Under a 2,000 mm conveyor section, two sensor and valve leads and an air hose, each 4 mm thick, need a protected way along the line. Take the middle of the duct's axis as datum, x along the line. Two level beams cross beneath at x = ±780 mm, their tops 30 mm below the axis, each with a slot for an M6 nut. The leads come down from above at x = 335 and 405 and leave downward at x = 940; the hose passes straight through at x = 365. All go through push-in bushes for 12 mm holes. A small plate is held on the front by M3 screws at x = 155 and 215, at axis height. Conveyor legs stand 33 mm in front of the axis. Someone may lean on the duct with 200 N. The site is dry; 50 are needed a year.

The duct has to span 1,560 mm between two beams, keep cables enclosed and bear a leaning hand. Square tube does all three without a lid or a fold, so I saw 60 x 60 x 3 mm 6063-T6 to the section's 2,000 mm and drill it. With 200 N at mid-span it bends 200 x 1,560³ / (48 x 70,000 x 371,000) = 0.6 mm. At 60 mm it leaves 3 mm to the legs.

Over each beam, a 6.6 mm hole in the floor takes the M6 screw, and a 12 mm hole in the top lets its head and the key through. The five bush holes are 12 mm: three in the top, two in the floor. The 3 mm wall takes the plate's M3 threads directly, six turns each, so no nuts are needed inside a closed tube.

The part in CadQuery (millimetres):

```python
"""Duct."""

import cadquery as cq

UP = (0, 0, 1)
DOWN = (0, 0, -1)
CLEARANCE = {3: 3.4, 4: 4.5, 5: 5.5, 6: 6.6, 8: 9}
BUSH_D = 12
CONVEYOR_L = 2000
CONVEYOR_X = 60
LEG_PITCH = 1560
DUCT = 60
DUCT_WALL = 3
OUTLET_X = 245
OUTLET_PITCH = 60
RISING_X = {"sensor": 395, "hose": 425, "valve": 465}
DUCT_EXIT_X = 1000


def both(half):
    return (-half, half)


def duct_bushes(way):
    """Where hose and leads pass the duct's top or its floor."""
    places = RISING_X.values() if way is UP else (RISING_X["hose"], DUCT_EXIT_X)
    return [(x - CONVEYOR_X, 0) for x in places]


top = cq.Workplane("XY", origin=(0, 0, DUCT / 2))
floor = cq.Workplane("XY", origin=(0, 0, -DUCT / 2))
front = cq.Workplane("XZ", origin=(0, -DUCT / 2, 0))
legs = [(x, 0) for x in both(LEG_PITCH / 2)]
outlet = [(OUTLET_X - CONVEYOR_X + x, 0) for x in both(OUTLET_PITCH / 2)]

duct = (
    cq.Workplane("YZ")
    .rect(DUCT, DUCT)
    .rect(DUCT - 2 * DUCT_WALL, DUCT - 2 * DUCT_WALL)
    .extrude(CONVEYOR_L / 2, both=True)
)
duct = duct.copyWorkplane(floor).pushPoints(legs).circle(CLEARANCE[6] / 2).cutBlind(DUCT_WALL)
duct = duct.copyWorkplane(top).pushPoints(legs).circle(12 / 2).cutBlind(-DUCT_WALL)
# M3 threads, at their full diameter
duct = duct.copyWorkplane(front).pushPoints(outlet).circle(3 / 2).cutBlind(-DUCT_WALL)
duct = duct.copyWorkplane(top).pushPoints(duct_bushes(UP)).circle(BUSH_D / 2).cutBlind(-DUCT_WALL)
duct = duct.copyWorkplane(floor).pushPoints(duct_bushes(DOWN)).circle(BUSH_D / 2).cutBlind(DUCT_WALL)

result = duct
```
